Two of these pieces together form the free-rolling rear wheel of a robotic mower, so 120,000 are needed a year. The axle lies 52 mm above the lawn between fork cheeks 82 mm apart, no part of the fork comes closer to it than 55 mm over the wheel, and from each side a plain bearing, 13 mm across and tapering inward by 0.6° a side, is pressed 14 mm deep into the hub. The wheel swivels freely behind its stem on grass and paving, carries 20 N in normal mowing and 165 N when somebody leans on the mower, and lives in mud, water and sun.

A wide wheel sinks less into soft lawn, so I make it 58 mm wide, hollow to save weight, and closed so that mud stays out. Such a shape cannot leave a mould in one piece. Split at the middle, each half is an open cup that draws straight off its core.

Both halves are the same moulding. A peg stands 30 mm from the axis on one side and its socket 30 mm on the other, so a half turned round fits its twin. One injection mould makes the whole wheel. PP-GF30 welds well on a hot plate, which needs holes for the pegs. The joint is the rim's edge, 3.2 mm wide, and the hub's end, 2.5 mm wide; the hub must be welded too, or water that creeps along the axle gets into the hollow. Welding melts away about 1 mm of each half, and with nothing added for it the wheel would come out about 56 mm wide. So the rim and the hub are moulded 1 mm longer at the joint. The posts of peg and socket are not: under the plate's hole for the peg, a longer post would stay cold and hold the halves apart. As they are, the posts meet when the wheel is 58 mm wide.

The tread has its full 52 mm radius at the joint and falls away to the sides. On paving the wheel therefore touches near its middle and scrubs less as it swivels. The side wall is 3 mm thick, and six 2 mm ribs brace it against the hub. The ribs end 41 mm from the axis; at 42 mm their outer corners would pierce the rounded edge of the side wall and stand 0.07 mm proud outside. The hub's bore has the bearing's taper and so grips it along its length.

CAD program (CadQuery, mm):

```python
"""Caster wheel half. Two of these, welded rim to rim, make the crowned wheel. Z runs outward along the axle, from 0 at the joint."""

import math
import cadquery as cq

WALL = 3
DRAFT = 1
RIB_DRAFT = 0.6
CASTER_R = 52
CASTER_W = 58


def taper(height, draft=DRAFT):
    return abs(height) * math.tan(math.radians(draft))


def post(at, d, z0, z1, draft=DRAFT):
    """A round post or hole: d across at z0, narrowing toward z1."""
    return cq.Workplane(
        obj=cq.Solid.makeCone(
            d / 2,
            d / 2 - taper(z1 - z0, draft),
            abs(z1 - z0),
            cq.Vector(at[0], at[1], z0),
            cq.Vector(0, 0, math.copysign(1, z1 - z0)),
        )
    )


def turned(points, rounds):
    """A body of revolution about Z from (radius, z) points, with rounds of (radius, z, corner radius)."""
    profile = cq.Sketch().polygon(points + points[:1])
    for x, z, radius in rounds:
        corner = cq.selectors.NearestToPointSelector((x, z, 0))
        profile = profile.reset().vertices(corner).fillet(radius)
    return cq.Workplane("XZ").placeSketch(profile.reset()).revolve(360, (0, 0, 0), (0, 1, 0))


WHEEL_PEG = (30, 0)
CASTER_HUB_D = 13
MELT = 1  # what welding takes off the rim and the hub; the posts meet at 0

half, r, hub, socket = CASTER_W / 2, CASTER_R, CASTER_HUB_D / 2, (-WHEEL_PEG[0], 0)

shell = turned(
    [
        (hub - taper(half + MELT, RIB_DRAFT), -MELT),
        (hub + 2.2, -MELT),
        (hub + 2.8, half - WALL),
        (r - 7, half - WALL),
        (r - 3.4, 8),
        (r - 3.2, -MELT),
        (r, -MELT),
        (r - 0.2, 8),
        (r - 4.4, half),
        (hub, half),
    ],
    [(r - 7, half - WALL, 12), (r - 3.4, 8, 30), (r - 0.2, 8, 33), (r - 4.4, half, 15)],
)

# A straight drafted rib, thickest at its root in the web
root, tip = half - 1.5, 4
length, thick = r - 11 - (hub + 1), 2
narrowing = 2 * taper(root - tip, RIB_DRAFT)
rib = (
    cq.Workplane("XY", origin=(hub + 1 + length / 2, 0, tip))
    .rect(length - narrowing, thick - narrowing)
    .workplane(offset=root - tip)
    .rect(length, thick)
    .loft(ruled=True)
)
for k in range(6):
    shell = shell.union(rib.rotate((0, 0, 0), (0, 0, 1), 30 + 360 * k / 6))

for p in (WHEEL_PEG, socket):
    shell = shell.union(post(p, 4.8, 0, half - 1.5, -RIB_DRAFT))
shell = shell.union(post(WHEEL_PEG, 2.4, 0, -WALL))
shell = shell.cut(post(socket, 2.5, 0, 6))

result = shell
```
